Under a robot's cast base, a 2 mm steel plate closes the hollow in which the cables lie. Design the seal between the two, for 300 bases a year. The plate is Ø336.5 and sits in a round recess of Ø338, 10 mm deep from the floor. The casting's ledge there is only 5 mm wide, from Ø328 to Ø338. Eight Ø24 bosses with M5 threads stand inward of it, on a 312 mm circle. The screw heads are 5 mm high and must stay off the floor. Coolant and oily dust collect under the base, and the joint must hold IP54.

Oil and coolant rule out natural rubber, so this is NBR, laser cut from flat sheet in one piece. A joint in the ring would be a leak.

The recess leaves 10 − 2 − 5 = 3 mm for the seal. 2 mm of sheet fits with 1 mm to spare, before it is squeezed.

The outside is Ø336.5, equal to the plate, so it drops into the recess and still covers 4.25 mm of the 5 mm ledge. The opening is Ø284. The bosses reach inward to Ø288, so the ring covers them fully and the plate bears on rubber of one thickness at every screw. A ring as narrow as the ledge would leave the plate to bend onto bare bosses.

Eight Ø5.5 holes on the 312 mm circle pass the M5 screws and hold the ring in place.

CAD program (CadQuery, mm):

```python
"""Floor gasket."""

import math
import cadquery as cq

CLEAR = {3: 3.4, 4: 4.5, 5: 5.5, 6: 6.6, 8: 9, 10: 11, 12: 13.5}


def polar(radius, degrees, at=(0, 0)):
    return at[0] + radius * math.cos(math.radians(degrees)), at[1] + radius * math.sin(math.radians(degrees))


def circle(pcd, count, at=(0, 0), start=None):
    """A bolt circle; it straddles the centre lines unless start is given."""
    return [polar(pcd / 2, (180 / count if start is None else start) + 360 * k / count, at) for k in range(count)]


FLOOR_D = 338
FLOOR_BOLTS = circle(312, 8)

GASKET_THICK = 2

result = (
    cq.Workplane("XY")
    .circle((FLOOR_D - 1.5) / 2)
    .circle(284 / 2)
    .pushPoints(FLOOR_BOLTS)
    .circle(CLEAR[5] / 2)
    .extrude(GASKET_THICK)
)
```
